Each damper of a small robot vehicle hangs between two of these parts, which are fixed under a flat aluminium plate. With the damper's upper eye as datum, the plate lies 44 mm above. The eye is 20 mm wide, turns on an M10 bolt, and needs 20.4 mm between the pair. Further down, from 19 mm below the eye, the damper's body is wider than that gap. The pair takes up to 1.9 kN along the damper, which leans up to 18 degrees in the plane square to the bolt and swings by less than a degree as the wheel moves. The four dampers of each vehicle make it 480 a year, all exposed to road spray.

At 480 a year a flat laser-cut piece is right, in 6061 so that it welds to the plate above.

Each lug takes half the load, 950 N. The lean makes 950 x sin 18 = 294 N of it act sideways, 44 mm below the weld. On a foot of 30 x 6 mm that bends with 14 MPa, and the direct push adds 5. Welded aluminium carries that with ample margin.

The lower end is an arc of 14 mm radius about the bolt. It leaves 8.9 mm of metal round the 10.2 mm hole, and it stays 5 mm clear of the damper's wide body at every swing angle. The sides run from that arc straight to the foot. Welding pulls the lugs out of line, so the laser leaves the hole out, and each pair is drilled together to 10.2 mm afterwards. The program shows the finished lug.

The part in build123d (millimetres):

```python
"""Damper lug."""

import math
from build123d import *

CLEAR = {3: 3.4, 4: 4.5, 5: 5.5, 6: 6.6, 8: 9, 10: 10.2}  # M10 screws are pivots, and close
PLATE = 6
LUG_DROP = 44
LUG_R = 15


def holes(diameter, points):
    """Round holes in a sketch."""
    with Locations(*points):
        Circle(diameter / 2, mode=Mode.SUBTRACT)


def lobe(a, b, eye, radius):
    """The face from the line a to b out to a round end about the eye."""
    a, b, eye = Vector(a), Vector(b), Vector(eye)
    touch = lambda p, way: eye + (p - eye).normalized().rotate(Axis.Z, way * math.degrees(math.acos(radius / (p - eye).length))) * radius
    way = 1 if (b - a).cross(eye - a).Z > 0 else -1
    start, end = touch(b, way), touch(a, -way)
    tip = eye + (eye - (a + b) / 2).normalized() * radius
    face = Face(Wire([Edge.make_line(a, b), Edge.make_line(b, start), Edge.make_three_point_arc(start, tip, end), Edge.make_line(end, a)]))
    return face if face.normal_at().Z > 0 else -face


foot = [(-LUG_R, LUG_DROP), (LUG_R, LUG_DROP)]
eye = (0, 0)
radius = LUG_R - 1
hole = CLEAR[10]
thickness = PLATE

with BuildPart() as plate:
    with BuildSketch():
        add(lobe(*foot, eye, radius))
        holes(hole, [eye])
    extrude(amount=thickness)

result = plate.part
```
